This beam lies on a cart's deck and carries the slide of an ultrasound probe. From its left end, the slide's rail runs from -11 to 367 mm along the centreline, on a foot 19 mm wide. Clamps and end stops must hold on both sides of that foot, 12.7 mm from the centreline, and the stops must be movable anywhere along the rail. Brackets from the deck meet both sides at 42 and 343 mm, and a template block is fastened to the front side at 390 and 417 mm, all 12.7 mm above the deck. The probe's slide pushes with up to 48 N along the beam. Ten are needed a year.

Movable stops decide the section: continuous slots avoid a row of tapped holes. A standard 50.8 x 25.4 mm T-slot profile, laid flat, has its two top slots 25.4 mm apart, exactly 12.7 mm either side of the centreline. The 19 mm foot rests on the 18.9 mm land between them. Its side slots lie 12.7 mm up, where the brackets and the template block need them.

The deck supports the beam from below and the push is only 48 N, so strength doesn't set the size. I saw it to 428 mm, which passes the last screw at 417 mm by 11 mm. It needs no drilling: the 6.5 mm slots take nuts everywhere.

The part in CadQuery (millimetres):

```python
"""Lower beam. The origin is at its left end, in the middle of the section, 12.7 above the deck."""

import cadquery as cq

BOTH = (-1, 1)
CELL = 25.4
SLOT_W, SLOT_LIP, SLOT_ROOM, SLOT_DEEP, SLOT_FLOOR, CORE_D = 6.5, 2.2, 14.2, 8.2, 5.6, 5.2
GROOVES, GROOVE_W, GROOVE_DEEP, PROFILE_R = (5.8, 9.0), 1.5, 0.15, 1.5
LOWER_L = 428


def mirrored(half):
    return half + [(-u, v) for u, v in reversed(half)]


def slot_points():
    """One T-slot, in the face at v = CELL / 2."""
    face, knee = CELL / 2, SLOT_DEEP - (SLOT_ROOM - SLOT_FLOOR) / 2
    return mirrored([(SLOT_W / 2, face + 1), (SLOT_W / 2, face - SLOT_LIP), (SLOT_ROOM / 2, face - SLOT_LIP),
                     (SLOT_ROOM / 2, face - knee), (SLOT_FLOOR / 2, face - SLOT_DEEP)])


cells = 2
length = LOWER_L

middles = [(k - (cells - 1) / 2) * CELL for k in range(cells)]
faces = [(u, a) for u in middles for a in (0, 180)] + [(middles[0], 90), (middles[-1], 270)]

slot = cq.Workplane("YZ").polyline(slot_points()).close().extrude(length)
grooves = [
    cq.Workplane("YZ")
    .polyline([(s * u - GROOVE_W, CELL / 2 + GROOVE_DEEP), (s * u, CELL / 2 - GROOVE_DEEP), (s * u + GROOVE_W, CELL / 2 + GROOVE_DEEP)])
    .close()
    .extrude(length)
    for u in GROOVES for s in BOTH
]
room = (
    cq.Workplane("YZ")
    .polyline(mirrored([(3.2, -10.4), (3.2, -7.8), (8.2, -2.8), (8.2, 2.8), (3.2, 7.8), (3.2, 10.4)]))
    .close()
    .extrude(length)
)
cores = cq.Workplane("YZ").pushPoints([(u, 0) for u in middles]).circle(CORE_D / 2).extrude(length)

result = (
    cq.Workplane("YZ")
    .rect(cells * CELL, CELL)
    .extrude(length)
    .edges("|X")
    .fillet(PROFILE_R)
    .cut(cores)
    .cut(room)
)
for u, angle in faces:
    for cutter in (slot, *grooves):
        result = result.cut(cutter.rotate((0, 0, 0), (1, 0, 0), angle).translate((0, u, 0)))
```
